This part turns a toy's spinning cam into a 7 mm up-and-down stroke that works a pump below and bobs a cap above. Heights are from the gear's axis with the stroke at its top; depths are behind the cap's axis. The cam is 12 mm across, 3.5 mm off centre, at depths 7 to 10.8 mm. The 31.6 mm gear lies in front of it. Two guide rails, 1.3 mm wide, 18.3 mm either side, end at depth 0. The piston's eye is screwed on at 14.5 mm down, depth 9.6 mm. A motor bridge ends at depth 9.5 mm between guides 9.8 mm apart; the housing behind has 13.9 mm radius. The motor's shaft reaches 48 mm up near the cap's axis. The cap seats 58 mm up, with a 4.2 mm bore and a ledge at 67.5 mm. Pump force is 3 N at 18 strokes a second; the cap may be pressed with 50 N. 100,000 a year.

It slides at 18 strokes a second and needs a springy snap, so I mould it in acetal.

The cam runs in a window 20 mm wide and 12.4 mm high: width for the sideways throw, height with 0.4 mm of play. The window therefore drives both ways without a spring. Legs straddle the gear and end in grooved shoes, 20 mm tall, which keep the yoke from tipping.

A strap, 9 x 3 mm, climbs behind the motor bridge with 0.4 mm to spare, then turns forward over the motor. With 50 N on the cap, 11.4 mm off the strap's middle, it sees about 44 MPa, high but short of acetal's yield. Its arm thins to 1.6 mm at the end, so that it stays 1.4 mm above the motor's shaft at the bottom of the stroke.

The stud is slit by 1.4 mm. Its barbs catch the cap's ledge by 0.4 mm a side and have room to close. A boss below the window locates the piston's eye and takes its screw.

CAD program (CadQuery, mm):

```python
"""Slider."""

import math
import cadquery as cq

WALL = 1.5
RIB = 1.2
DRAFT = 0.6  # degrees, on ribs, posts and bores
GAP = 0.2  # play of moulded pieces that run or drop in
FLOAT = 0.4  # play where the sizes of several mouldings add up, or nylon swells
SIDES = (1, -1)
HUMP_Y = 15.4
PILOT_D = 1.8
LEAD_IN = 0.4
GEAR_Z = 115
STROKE = 7
THROW = STROKE / 2
CAM_D = 12
RAIL_X = 18.3
RAIL_TOP = 0
YOKE_Z = GEAR_Z + THROW  # the cam stands at the top of its throw
YOKE_W, YOKE_H, YOKE_Y, LEG_IN = 35.6, 20, (7.4, 9.6), 16.2
SHOE_OUT, SHOE_Y = 20.5, (-2.5, 1.6)
STRAP_W, STRAP_Y, STRAP_TOP, STRAP_T, STRAP_FRONT = 9, (9.9, 12.9), 173, 3.2, -4.5
STRAP_TIP_T = 1.6  # its arm thins toward the stud, and stays 1.4 clear of the motor's shaft at the bottom of the stroke
STUD_D, STUD_TOP, STUD_SLIT, BARB, BARB_Z = 4, 185.5, 1.4, 0.4, 182.6
PIN_Z, PIN_D, PIN_TOP = 100.5, 5, 16.2  # boss for the piston's eye


def level(y):
    """A workplane at y, with the product's x and z."""
    return cq.Workplane("XZ", origin=(0, y, 0))


def rising(x, z, root, top):
    return cq.Workplane(cq.Plane(origin=(x, root, z), xDir=(1, 0, 0), normal=(0, math.copysign(1, top - root), 0)))


def post(x, z, d, root, top, draft=DRAFT):
    """A round post, or a cored hole: d across at its top, and wider toward its root."""
    high = abs(top - root)
    grow = high * math.tan(math.radians(draft))
    up = cq.Vector(0, math.copysign(1, top - root), 0)
    return cq.Workplane(obj=cq.Solid.makeCone(d / 2 + grow, d / 2, high, cq.Vector(x, root, z), up))


def rib(x, z, w, h, root, top, draft=DRAFT):
    """A rib, or a pocket: w (along x) by h (along z) at its top, and wider toward its root."""
    high = abs(top - root)
    grow = high * math.tan(math.radians(draft))
    return rising(x, z, root, top).rect(w + 2 * grow, h + 2 * grow).extrude(high, taper=draft)


def span(pair):
    return abs(pair[1] - pair[0])


def cut_yoke_ways(body):
    """The shoes' grooves and the cam's window, each with its lead-in."""
    groove = RIB + 0.1 + 2 * GAP
    for s in SIDES:
        body = body.cut(rib(s * RAIL_X, 0, groove, YOKE_H + 2, SHOE_Y[0] - 1, RAIL_TOP + 0.05))
        body = body.cut(rib(s * RAIL_X, 0, groove, YOKE_H + 1, SHOE_Y[0], SHOE_Y[0] + 0.3, draft=45))
    for grow, deep, taper in ((0, span(YOKE_Y), 0), (2 * LEAD_IN, LEAD_IN, 45)):
        window = (
            rising(0, 0, *YOKE_Y)
            .slot2D(CAM_D + STROKE + 1 + grow, CAM_D + FLOAT + grow)
            .extrude(deep, taper=taper)
        )
        body = body.cut(window)
    return body


def make_slider():
    """The yoke with its shoes, strap and split stud; z = 0 is the middle of the window"""
    top, pin, barb, tip = (z - YOKE_Z for z in (STRAP_TOP, PIN_Z, BARB_Z, STUD_TOP))

    foot = YOKE_H / 2
    strap = (
        cq.Workplane("YZ", origin=(-STRAP_W, 0, 0))
        .polyline([
            (YOKE_Y[0], foot - 1.8),
            (STRAP_Y[1], foot - 1.7),
            (STRAP_Y[1], top - 0.2),
            (0, top),
            (STRAP_FRONT, top - 0.06),
            (STRAP_FRONT, top - STRAP_TIP_T + 0.1),
            (STUD_D / 2, top - STRAP_TIP_T),
            (STRAP_Y[0], top - STRAP_T),
            (STRAP_Y[0], foot + 2.5),
            (YOKE_Y[0], foot),
        ])
        .close()
        .extrude(2 * STRAP_W)
    )
    for (y, z), r in (((STRAP_Y[1], top - 0.2), 4), ((STRAP_Y[0], top - STRAP_T), 2.2), ((STRAP_Y[1], foot - 1.7), 1.8)):
        strap = strap.edges("|X").edges(cq.selectors.NearestToPointSelector((0, y, z))).fillet(r)
    strap = strap.intersect(rib(0, 30, STRAP_W, 80, STRAP_FRONT - 1, STRAP_Y[1] + 1))
    strap = strap.intersect(cq.Workplane().cylinder(2 * top + 2, HUMP_Y - WALL - 0.5))  # its rear edges clear the hood

    stud = (
        cq.Workplane("XZ")
        .polyline([
            (0, top - 1),
            (STUD_D / 2, top - 1),
            (STUD_D / 2, barb),
            (STUD_D / 2 + 0.1 + BARB, barb),
            (STUD_D / 2 + 0.1 + BARB, barb + 0.6),
            (STUD_D / 2 - 0.3, tip),
            (0, tip),
        ])
        .close()
        .revolve(360, (0, 0, 0), (0, 1, 0))
        .intersect(cq.Workplane(origin=(0, 0, top)).box(10, STUD_D - 1, 30))
        .cut(cq.Workplane(origin=(0, 0, top + 3.5)).box(STUD_SLIT, 10, 20, centered=(True, True, False)))
    )

    half = (YOKE_W - 0.6) / 2
    slider = (
        level(YOKE_Y[0])
        .moveTo(-half, -YOKE_H / 2)
        .lineTo(-7, -YOKE_H / 2)
        .lineTo(-4, pin)
        .threePointArc((0, pin - 4), (4, pin))
        .lineTo(7, -YOKE_H / 2)
        .lineTo(half, -YOKE_H / 2)
        .lineTo(half, YOKE_H / 2)
        .lineTo(-half, YOKE_H / 2)
        .close()
        .extrude(-span(YOKE_Y))
    )
    for s in SIDES:
        slider = slider.union(
            rib(s * (LEG_IN + YOKE_W / 2) / 2, 0, YOKE_W / 2 - LEG_IN - 0.1, YOKE_H, SHOE_Y[0], YOKE_Y[1])
        )
        slider = slider.union(
            rib(s * (LEG_IN + SHOE_OUT + 0.2) / 2, 0, SHOE_OUT - LEG_IN - 0.2, YOKE_H + 0.1, *SHOE_Y)
        )
    slider = slider.cut(rib(0, 0, 2 * LEG_IN, YOKE_H + 2, SHOE_Y[0] - 1, YOKE_Y[0]))
    slider = cut_yoke_ways(slider)
    slider = slider.union(strap).union(stud)
    boss = post(0, pin, PIN_D - 0.15, YOKE_Y[1], PIN_TOP).faces(">Y").edges().chamfer(LEAD_IN)
    slider = slider.union(boss)
    return slider.cut(post(0, pin, PILOT_D - 0.15, PIN_TOP + 1, YOKE_Y[0] + 1.2, draft=0.5))


result = make_slider()
```
